We need a removable cover for the front half of a robot's hull. The robot's head is screwed on top of it, and a 0.3 kg instrument may rest near its rear end.

Measure y from the middle of the hull, head end negative, and x from the centre plane. The hull's top is z = 2.

- Walls: inner faces x = ±31; M2 screws come through at y = −17.5 and −128, z = −3.5.
- Front plate: end face y = −184.5, top edge z = 0.5; its side flanges run back to y = −156.5.
- Frame flanges inside the walls rise to z = −7; ears of the deck, from y = −12.5 rearward, rise to z = −6.
- Next cover: starts at y = 2.2.
- Head: M2 screws from above at x = ±20, y = −160 and −142, and at x = ±15, y = −118 and −55.
- Cables: oval grommet 28 × 9 for a 1.5 mm panel, at y = −99.5.

Nobody can hold a nut underneath once it is closed. Yearly need: 10.

The grommet and the 1.5 mm step between the front plate's edge and the hull's top both settle the thickness: 1.5 mm sheet lies flush. It is 5052-H32, laser-cut, bent and anodised.

The cover runs from y = −184.5 to 2 and is 61.6 mm wide at its ends, which leaves 0.2 mm to each wall. Between them a flange on each side lies against its wall, takes the screws and stiffens the panel under head and instrument. It starts at y = −150, behind the front plate's flanges, and ends at −13.5, past the last screw and short of the deck's ears. Its lower edge is at z = −6.8, so it stays above the frames. Small notches at its ends free the bend.

M2 threads tapped in 1.5 mm would be too short, and loose nuts can't be reached. All twelve screw points therefore have 3.6 mm holes for miniature clinch nuts: eight under the head and four in the flanges. Those in the flanges start only 0.7 mm below the bend, which would pull them oval and loosen the nuts. These four are therefore not laser-cut but drilled to 3.6 mm after bending, before the cover is anodised.

CAD program (build123d, mm):

```python
"""Front cover."""

from build123d import *

PANEL = 1.5
SMALL_CLINCH = (3.6, 4.2, 1.6)  # shank, body and height of the M2 clinch nuts in thin flanges
HALF_W, HALF_L, DECK_LINE = 32.5, 184.5, 2  # over the walls, over the ends, top of walls and covers
INNER_W = HALF_W - PANEL
COVER_SCREW_Y, COVER_SCREW_Z = (17.5, 128), -3.5
COVER_JOINT = 2
COVER_FLANGE = 5.8
CABLE_HOLE = (28, 9)
HEAD_CABLE_Y = -99.5
TRAY_SCREWS, NECK_SCREWS = [(20, -160), (20, -142)], [(15, -118), (15, -55)]
X = Vector(1, 0, 0)
SIDES = (-1, 1)


def both(points):
    """Points of the right half, and their mirror images in the order that closes an outline."""
    return [*points, *[(-p[0], *p[1:]) for p in reversed(points)]]


def outline(points):
    """A polygon in the open sketch; a third number rounds that corner."""
    shape = Polygon(*[p[:2] for p in points], align=None, mode=Mode.PRIVATE)
    face = shape.face()
    for x, y, radius in (p for p in points if len(p) == 3):
        face = face.fillet_2d(radius, [face.vertices().sort_by_distance((x, y, 0))[0]])
    add(face)


def holes(points, d):
    with Locations(*points):
        Circle(d / 2, mode=Mode.SUBTRACT)


def oval(length, width, mode=Mode.ADD):
    return SlotOverall(length, width, mode=mode) if length > width else Circle(width / 2, mode=mode)


def drill(points, axis, d, depth):
    """Holes that reach depth each way from the points."""
    with Locations(*[Plane(p, z_dir=axis) for p in points]):
        Hole(d / 2, depth)


def edge_of(wall, at, toward):
    return wall.location * Location((*at, 0), (0, 0, toward - 90))


def beyond(wall, at, toward, angle, t):
    """The plane of the wall that follows a bend: x along the bend, y away from it."""
    pivot = 2 * t if angle > 0 else -t
    return Plane(edge_of(wall, at, toward) * Pos(0, 0, pivot) * Rot(angle, 0, 0) * Pos(0, 0, -pivot))


def fold(wall, at, toward, width, angle, t):
    """Adds a bend at the edge of a wall whose middle is at and which faces toward; a positive angle folds up. Gives the next wall's plane."""
    edge = Plane(edge_of(wall, at, toward))
    with BuildSketch(Plane(edge.origin + edge.z_dir * t / 2, edge.x_dir, edge.y_dir)) as section:
        Rectangle(width, t)
    pivot = edge.origin + edge.z_dir * (2 * t if angle > 0 else -t)
    revolve(section.sketch, Axis(pivot, edge.x_dir * (1 if angle > 0 else -1)), abs(angle))
    return beyond(wall, at, toward, angle, t)


def flange(wall, at, toward, width, angle, t, length, corner=1):
    """A bend and a plain rectangular flange."""
    plane = fold(wall, at, toward, width, angle, t)
    with BuildSketch(plane) as leaf:
        outline(both([(width / 2, 0), (width / 2, length, corner) if corner else (width / 2, length)]))
    extrude(leaf.sketch, amount=t)
    return plane


FRONT_COVER = Plane.XY.offset(DECK_LINE - PANEL)

fold_x, start, end = INNER_W - 2 * PANEL, -COVER_SCREW_Y[1] - 22, -COVER_SCREW_Y[0] + 4
edge = INNER_W - 0.2
with BuildPart() as cover:
    with BuildSketch(FRONT_COVER):
        outline(both([(edge, -HALF_L, 1), (edge, start - PANEL), (fold_x - 1, start - PANEL), (fold_x - 1, start), (fold_x, start),
                      (fold_x, end), (fold_x - 1, end), (fold_x - 1, end + PANEL), (edge, end + PANEL), (edge, COVER_JOINT, 1)]))
        holes(both(TRAY_SCREWS + NECK_SCREWS), SMALL_CLINCH[0])
        with Locations((0, HEAD_CABLE_Y)):
            oval(*CABLE_HOLE, Mode.SUBTRACT)
    extrude(amount=PANEL)
    for s in SIDES:
        flange(FRONT_COVER, (s * fold_x, (start + end) / 2), 90 - 90 * s, end - start, -90, PANEL, COVER_FLANGE)
    drill([(s * INNER_W, -y, COVER_SCREW_Z) for s in SIDES for y in COVER_SCREW_Y], X, SMALL_CLINCH[0], PANEL)

result = cover.part
```
